This robot forearm joins the elbow servo to the wrist servo. All sizes are from the elbow axis: x along the forearm, y across, z up.

The elbow servo offers two discs of 19.2 mm, facing outward at y = ±18.5, with four M3 holes each on a 14 mm circle. The disc at −y, held by a centre screw, drives with up to 2.9 N m; the other idles, and can lie 0.5 mm further in until its screws draw it out against the forearm. The servo's nose, 24.7 mm wide, reaches 10.2 mm past the axis. Keep within 15 mm behind the axis.

The wrist servo's axis lies across at x = 135, z = 5.2. Its case points back to x = 100, 24.7 mm high and 32 wide, with 1.5 mm side ridges. M2 screws enter its sides at z = −5, x = 106 (−y side) and 102.2 (+y). The hand swings within 16 mm of that axis. A collar, made to suit, will close the seat from above.

When the elbow folds, the upper arm's underside comes to z = −16, and its cable clip, at x = 69 to 80, to z = −12.6. A flat lead of 1.4 mm wires follows the +y side. Indoor use, 1,000 a year.

Here the servo can lie in line with the link, which keeps the forearm slim: 24 mm deep, with its underside at z = −12, just clear of the folded upper arm.

The beam is 130.5 mm long and ends at x = 118.5, outside the hand's swing. Its last 18.5 mm form an open trough for the case, with a floor about 4.9 mm thick. The walls stop level with the top of the ridges' grooves, so the case can go in and the collar can press it down.

At the elbow a fork takes both discs. Its cheeks are 14.5 and 7 mm thick, and each screw clamps 3 mm. A 21 mm wide window lightens the middle.

I print it flat in PLA. The layers run lengthwise, and the trough is open to the top without support. A hook on the +y side closes to 1.1 mm, so the 1.4 mm wires snap in.

The part in CadQuery (millimetres):

```python
"""Forearm."""

from math import cos, radians, sin
import cadquery as cq

WRIST_ALONG, WRIST_ACROSS = 135, 5.2
SERVO_NOSE, SERVO_TAIL, SERVO_HALF, SERVO_FACE = 10.2, 35, 12.35, 16
RIDGE_HALF = 6.5
RIDGE_TOP = 17.5
MOUNT_ACROSS = 10.25
MOUNT_FRONT = 29
MOUNT_REAR = 32.8
HORN_D = 19.2
HORN_FACE = 18.5
HORN_CIRCLE = 14
HORN_HOLES = [(HORN_CIRCLE / 2 * cos(radians(a)), HORN_CIRCLE / 2 * sin(radians(a))) for a in (45, 135, 225, 315)]
PUSH = 0.1
PLAY = 0.15
GROOVE_PLAY = 0.3
LEAD_IN = 0.6
POCKET_HALF, POCKET_FACE, GROOVE_HALF, GROOVE_TOP = SERVO_HALF + PLAY, SERVO_FACE + PUSH, RIDGE_HALF + GROOVE_PLAY, RIDGE_TOP + GROOVE_PLAY
M3_CLEAR, M3_HEAD, M3_GRIP, KEY_HOLE = 3.2, 6, 3, 3.4
M2_CLEAR, M2_HEAD, M2_GRIP = 2.2, 4.2, 2
THROUGH = 80
RIM_BORE, RIM_R, RIM_HIGH = HORN_D / 2 + PUSH, 11.8, 1.5
RIM = [(RIM_BORE, -2), (RIM_BORE, RIM_HIGH - 0.4), (RIM_BORE + 0.4, RIM_HIGH), (RIM_R - 0.8, RIM_HIGH), (RIM_R, RIM_HIGH - 0.8), (RIM_R, -2)]
LINK_RIM_ARC = 140
HOOK = [(-1, -2.4), (1.8, -2.4), (1.8, 2.3), (1.1, 3), (1.8, 3.7), (3.4, 3.7, 1), (3.4, -3.4), (-1, -7.8)]
COLLAR_TO = -16.5
LINK_HALF, LINK_EDGE, LINK_BLEND, INNER_EDGE = 12, 4, 30, 2
CROTCH = [(17, HORN_FACE, 40), (32, 16.5, 20), (58, 0, 7)]
WINDOW_HALF, WINDOW_LAND = 10.5, 3
FORE_FORK_NEAR, FORE_NEAR, FORE_FAR, FORE_TAPER, FORE_WINDOW = -33, -22.7, 25.5, (42, 86), 73
FORE_REBATE, FORE_REBATE_SIZE, FORE_DIMPLE = (42, 86), (4, 1.6), (39, 18.5)
FORE_HOOK, FORE_HOOK_HIGH = (32, 42), 8
FLOOR_SCREWS = [(1, -MOUNT_FRONT, -MOUNT_ACROSS), (-1, -MOUNT_REAR, -MOUNT_ACROSS)]


def outline(corners):
    """A closed outline; a corner with a third number is rounded to that radius."""
    points = [c[:2] for c in corners]
    sketch = cq.Sketch().polygon(points + points[:1])
    for x, y, radius in [c for c in corners if len(c) == 3]:
        sketch = sketch.vertices(cq.selectors.NearestToPointSelector((x, y, 0))).fillet(radius).reset()
    return sketch


def mirrored(half):
    """The corners of a whole outline from those on its +y side."""
    return half + [(c[0], -c[1], *c[2:]) for c in reversed(half) if c[1]]


def upright(corners):
    """An outline in the XY plane, extruded through the whole link."""
    return cq.Workplane("XY", origin=(0, 0, -THROUGH)).placeSketch(outline(corners)).extrude(2 * THROUGH)


def block(xs, ys, zs):
    """A box over those spans."""
    return cq.Workplane("XY", origin=(xs[0], ys[0], zs[0])).box(xs[1] - xs[0], ys[1] - ys[0], zs[1] - zs[0], centered=False)


def rounds(places, d, face, start, deep, pointed=False):
    """Round holes along y at (x, z) places, or teardrops pointed at +z for holes that lie on the printer; face 1 looks to -y."""
    holes = cq.Workplane("XZ", origin=(0, -face * start, 0))
    if not pointed:
        return holes.pushPoints(places).circle(d / 2).extrude(face * deep)
    h = d / 2 * sin(radians(45))
    for x, z in places:
        holes = holes.moveTo(x - h, z + h).threePointArc((x, z - d / 2), (x + h, z + h)).lineTo(x, z + 2 * h).close()
    return holes.extrude(face * deep)


end = WRIST_ALONG + COLLAR_TO
tail = WRIST_ALONG - SERVO_TAIL
nose = WRIST_ALONG + SERVO_NOSE
plan = [(-THROUGH, FORE_FORK_NEAR), (FORE_TAPER[0], FORE_FORK_NEAR, LINK_BLEND), (FORE_TAPER[1], FORE_NEAR, LINK_BLEND), (end, FORE_NEAR), (end, FORE_FAR), (-THROUGH, FORE_FAR)]

# Link's body: round about its axis, cut to its plan, with its long edges rounded
arm = (
    cq.Workplane("XZ", origin=(0, THROUGH, 0))
    .moveTo(0, LINK_HALF)
    .threePointArc((-LINK_HALF, 0), (0, -LINK_HALF))
    .lineTo(end, -LINK_HALF)
    .lineTo(end, LINK_HALF)
    .close()
    .extrude(2 * THROUGH)
    .intersect(upright(plan))
)
arm = arm.edges().filter(lambda e: e.BoundingBox().xlen > 0.1).fillet(LINK_EDGE)

# Fork, and a window before the servo
arm = arm.cut(upright(mirrored([(-THROUGH, HORN_FACE), *CROTCH])))
arm = arm.cut(upright(mirrored([(FORE_WINDOW, WINDOW_HALF, WINDOW_HALF - 1), (tail - WINDOW_LAND, WINDOW_HALF, 2)])))
arm = (
    arm.edges()
    .filter(lambda e: abs(e.Center().y) < HORN_FACE + 0.1 and e.Center().x < end - 1)
    .filter(lambda e: e.BoundingBox().xlen + e.BoundingBox().ylen > 0.1)
    .fillet(INNER_EDGE)
)

# A rim for each horn: the link slides on until the horns stop in them, centred under its screw holes
rim = (
    cq.Workplane("XY")
    .polyline([(r, HORN_FACE - high) for r, high in RIM])
    .close()
    .revolve(LINK_RIM_ARC, (0, 0, 0), (0, 1, 0))
    .rotate((0, 0, 0), (0, 1, 0), -LINK_RIM_ARC / 2)
)
arm = arm.union(rim).union(rim.mirror("XZ"))
arm = arm.faces(">X").edges().chamfer(LEAD_IN)

# In-line seat of the wrist servo, with grooves for its ridges and a lead-in where it opens
seat_top = WRIST_ACROSS + POCKET_HALF
arm = arm.cut(block((tail, nose), (-POCKET_FACE, POCKET_FACE), (WRIST_ACROSS - SERVO_HALF, seat_top)))
arm = arm.cut(block((tail, nose), (-GROOVE_TOP, GROOVE_TOP), (WRIST_ACROSS - GROOVE_HALF, seat_top)))
lead_in = (
    cq.Workplane("YZ", origin=(end - LEAD_IN, 0, WRIST_ACROSS))
    .rect(2 * POCKET_FACE, 2 * POCKET_HALF)
    .workplane(offset=LEAD_IN)
    .rect(2 * (POCKET_FACE + LEAD_IN), 2 * (POCKET_HALF + LEAD_IN))
    .loft(ruled=True)
)
arm = arm.cut(lead_in)
arm = arm.cut(block((FORE_WINDOW + WINDOW_HALF, end), (-WINDOW_HALF, WINDOW_HALF), (WRIST_ACROSS - POCKET_HALF, LINK_HALF)))

# Counterbored holes for the M2 screws that hold a case
for face, along, across in FLOOR_SCREWS:
    place = [(WRIST_ALONG + along, WRIST_ACROSS + across)]
    arm = arm.cut(rounds(place, M2_CLEAR, face, SERVO_FACE, M2_GRIP))
    arm = arm.cut(rounds(place, M2_HEAD, face, SERVO_FACE + M2_GRIP, THROUGH, pointed=True))

# Counterbored M3 holes on the horn's circle, and a sight hole over its centre screw, too small to let that screw out
arm = arm.cut(rounds([(0, 0)], KEY_HOLE, 1, HORN_FACE, THROUGH, pointed=True))
for face in (1, -1):
    arm = arm.cut(rounds(HORN_HOLES, M3_CLEAR, face, HORN_FACE, M3_GRIP))
    arm = arm.cut(rounds(HORN_HOLES, M3_HEAD, face, HORN_FACE + M3_GRIP, THROUGH, pointed=True))

# Edge at +y: a shallow rebate, and a squared pad with the hook that holds the flat lead
arm = arm.cut(block(FORE_REBATE, (FORE_FAR - FORE_REBATE_SIZE[0], FORE_FAR), (LINK_HALF - FORE_REBATE_SIZE[1], LINK_HALF)))
arm = arm.union(block(FORE_HOOK, (FORE_FAR - LINK_EDGE, FORE_FAR), (LINK_HALF - LINK_EDGE, LINK_HALF)))
hook = (
    cq.Workplane("YZ", origin=(FORE_HOOK[0], FORE_FAR, FORE_HOOK_HIGH))
    .placeSketch(outline(HOOK))
    .extrude(FORE_HOOK[1] - FORE_HOOK[0])
)
arm = arm.union(hook)
dimple = cq.Workplane("XY", origin=(*FORE_DIMPLE, LINK_HALF)).circle(KEY_HOLE / 2).extrude(-FORE_REBATE_SIZE[1])
arm = arm.cut(dimple)

result = arm
```
